When a slot die coater is parked, its die hangs just past the end of the hot table and drips ink, which this trough has to catch; it travels with the table and is taken off and washed by hand. Measured outward from the table's end face, which is 220 mm wide and up to 160 °C hot, the die's 200 mm long lips stand at 27 mm, and the ink fittings on its back reach out to 60 mm. The end face has three M4 threads, in its middle and 70 mm to either side, 9 mm below the table's top, with ceramic spacers 3 mm long in front of them. Flat plates 1.52 mm thick close the trough's ends within the table's width, nothing may rise above the table's top, and the trough must hold the 20 mL of a whole syringe; 60 a year.

Ink can fall from two places: the lips, and the fittings behind them. A trough 29 mm wide and 25 mm deep takes the first. On its spacers it is open from 4.5 to 30.5 mm off the table, and the lips stand at 27. Its outer wall then folds out into a lip, 34 mm wide, which reaches 66 mm and so lies under the fittings too. A trough that wide would only be heavier to lift off full. Ink from the fittings can land 6 mm from the lip's outer edge, and from a level lip it could run off there, on to the machine. So the lip rises 2 mm from the trough to its outer edge: the ink runs into the trough, and the edge still lies 2 mm below the table's top.

I fold it from one piece of 1.52 mm stainless 304, which stands inks and washing. The rounded bends leave no sharp corner along its length. The sheet is tumbled, because hands hold its edges.

The three screw holes are the only ones, and they sit 5 mm under the rim. Up to their lower edge the trough holds 26 x 16 x 217 mm = 90 mL, more than four syringes. The rim itself is 4 mm below the table's top. The trough is 217 mm long, so with both end plates it matches the table's 220 mm.

The model, in FreeCAD:

```python
"""Drip tray. x runs outward from the spacers' outer ends, 3 mm off the table's end face; z = 0 is the rim, 4 mm below the table's top."""

import math

import FreeCAD as App
import Part
from FreeCAD import Vector

X = Vector(1, 0, 0)
Y = Vector(0, 1, 0)


def row(pitch, count, middle=0):
    """Evenly spaced places about a middle."""
    return [middle + pitch * (k - (count - 1) / 2) for k in range(count)]


CLEARANCE = {3: 3.4, 4: 4.5, 5: 5.5, 6: 6.6, 8: 9}
SHEET = 1.52  # cabinet, covers, belt guard and the table's trays; bends have this radius inside
TABLE_W = 220
TRAY_T, TRAY_W, TRAY_H, TRAY_LIP = SHEET, 29, 25, 34  # stiff enough for the tumbler, as they are washed by hand
TRAY_LIP_RISE = 2  # toward the lip's outer edge, so that ink runs into the trough
TRAY_SCREW_Y, TRAY_SCREW_DOWN = row(70, 3), 5


def rounded(corners):
    """A closed outline through (point, radius) corners; radius 0 leaves a corner sharp, as the first must be."""
    first = corners[0][0]
    last = first
    edges = []
    for k, (p, r) in enumerate(corners[1:], 1):
        if r == 0:
            edges.append(Part.LineSegment(last, p).toShape())
            last = p
            continue
        u = (corners[k - 1][0] - p).normalize()
        v = (corners[(k + 1) % len(corners)][0] - p).normalize()
        half = u.getAngle(v) / 2
        reach = r / math.tan(half)
        start, end = p + u * reach, p + v * reach
        middle = p + (u + v).normalize() * (r / math.sin(half) - r)
        edges.append(Part.LineSegment(last, start).toShape())
        edges.append(Part.Arc(start, middle, end).toShape())
        last = end
    edges.append(Part.LineSegment(last, first).toShape())
    return Part.Wire(edges)


def folded(corners, t):
    """The section of a sheet that lies to the left of a line of corners; each bend has the radius t inside."""
    near = [Vector(x, 0, z) for x, z in corners]
    lefts = [(b - a).normalize().cross(Y) for a, b in zip(near, near[1:])]
    pairs = list(zip([lefts[0], *lefts], [*lefts, lefts[-1]]))
    far = [p + (a + b) * (t / (1 + a.dot(b))) for p, (a, b) in zip(near, pairs)]
    near_radii = [0] + [2 * t if a.cross(b).y < 0 else t for a, b in pairs[1:-1]] + [0]
    far_radii = [0] + [3 * t - r for r in near_radii[1:-1]] + [0]
    outline = list(zip(near, near_radii)) + list(zip(far, far_radii))[::-1]
    return Part.Face(rounded(outline))


outer_wall = [(TRAY_W, -TRAY_T), (TRAY_W + TRAY_LIP, TRAY_LIP_RISE - TRAY_T)]

section = folded([(0, 0), (0, -TRAY_H), (TRAY_W, -TRAY_H), *outer_wall], TRAY_T)
half_length = TABLE_W / 2 - TRAY_T
section.translate(Y * -half_length)
trough = section.extrude(Y * (2 * half_length))
for y in TRAY_SCREW_Y:
    trough = trough.cut(Part.makeCylinder(CLEARANCE[4] / 2, TRAY_T, Vector(0, y, -TRAY_SCREW_DOWN), X))

result = trough
Part.show(result)
```
